This part carries the cutting ring of a throwaway wafer dicing blade, 200,000 a year, and centres it on a saw spindle with a plain 19.05 mm pilot. Taking the saw's flange face as datum, the flange bears out to 48 mm diameter; on the same side a nickel ring 0.020 mm thick must be held from 48.22 to 54.22 mm diameter and stand free beyond that. From the other side, at most 7 mm away, a nut bears out to 31 mm diameter with 1,000 N, and friction must pass 0.4 N m. The part spins at up to 60,000 rpm in deionised water, which has to reach the cut at the ring's edge, and it conducts the saw's height-sensing current. Gloved fingers or a changer's claws lift it without touching the ring. It may weigh 14.5 g.

Light, conductive and strong at speed points to bare aluminium. 7075-T6 weighs 12.8 g here, and a flat disc of this diameter would see about 70 MPa at the bore, under a sixth of yield. It is turned in one chucking so that the round faces share an axis, and the bore is then honed to 19.0545 mm.

The nickel is too thin to machine against, so it is plated on and the rim behind it is etched back 0.25 mm. This leaves a 15° bevel from the 54.22 mm rim, open to the water.

The 6 mm height leaves a boss 4.3 mm tall to pinch. Its 32 mm lip overhangs a 31 mm neck by 0.5 mm a side for claws, and the lip's chamfer leaves a flat out to 31 mm for the nut. That face alone holds 1,000 × 0.15 × 12.8 mm = 1.9 N m. The neck's root has a 0.5 mm radius, and both bore mouths have 0.5 mm chamfers.

CAD program (build123d, mm):

```python
"""Hub. The large face, at z = 0, sits on the saw's flange; the nut presses on the boss and drives by friction."""

from math import radians, tan
from build123d import *

BLADE_D = 55.56  # hub blade standard
SPINDLE_D = 19.05  # hub blade standard: the pilot of the blade spindle
BORE_BAND = 0.009  # H5, all of it over the pilot's size
EXPOSURE = 0.67  # free height of the cutting edge
HUB_T = 6  # from the flange face to the nut face
BOSS_D = 32
SHOULDER_D = 34.4  # flat round the foot of the boss
CONE_D = 36.4  # a short ramp leads from the shoulder down to the cone
BEVEL_D = 47  # the cone ends and the etched bevel begins
CHAMFER = 0.5
LIP_H = 1.2  # fingers or the claws of a blade changer take the boss by this lip
LIP_CHAMFER_H = 0.3
UNDERCUT = 0.5  # beneath the lip, with a flank of 45 degrees
ROOT_R = 0.5
RAMP_ANGLE = 12
CONE_ANGLE = 3
BEVEL_ANGLE = 15  # lets water reach the cut and leaves the boss tall enough to pinch
ETCH_DEPTH = 0.25  # the bevel sinks this far as the cutting edge is freed
BORE_D = SPINDLE_D + BORE_BAND / 2
RIM_D = BLADE_D - 2 * EXPOSURE
NECK_D = BOSS_D - 2 * UNDERCUT
BANK_D = BEVEL_D + 2 * ETCH_DEPTH  # foot of the bank that the etch leaves at its mask
BANK_Z = (RIM_D - BANK_D) / 2 * tan(radians(BEVEL_ANGLE))
BEVEL_Z = ETCH_DEPTH + (RIM_D - BEVEL_D) / 2 * tan(radians(BEVEL_ANGLE))
CONE_Z = BEVEL_Z + (BEVEL_D - CONE_D) / 2 * tan(radians(CONE_ANGLE))
SHOULDER_Z = CONE_Z + (CONE_D - SHOULDER_D) / 2 * tan(radians(RAMP_ANGLE))

with BuildPart() as hub:
    with BuildSketch(Plane.XZ):
        Polygon(
            (BORE_D / 2, 0),
            (RIM_D / 2, 0),  # the bevel runs out on the ring, which backs it
            (BANK_D / 2, BANK_Z),
            (BEVEL_D / 2, BEVEL_Z),
            (CONE_D / 2, CONE_Z),
            (SHOULDER_D / 2, SHOULDER_Z),
            (NECK_D / 2, SHOULDER_Z),
            (NECK_D / 2, HUB_T - LIP_H - UNDERCUT),
            (BOSS_D / 2, HUB_T - LIP_H),
            (BOSS_D / 2, HUB_T - LIP_CHAMFER_H),
            (BOSS_D / 2 - CHAMFER, HUB_T),
            (BORE_D / 2, HUB_T),
            align=None,
        )
    revolve(axis=Axis.Z)
    circles = hub.edges().filter_by(GeomType.CIRCLE).group_by(SortBy.RADIUS)
    fillet(circles[1].sort_by(Axis.Z)[0], ROOT_R)  # root of the neck
    chamfer(circles[0], CHAMFER)  # mouths of the bore

result = hub.part
```
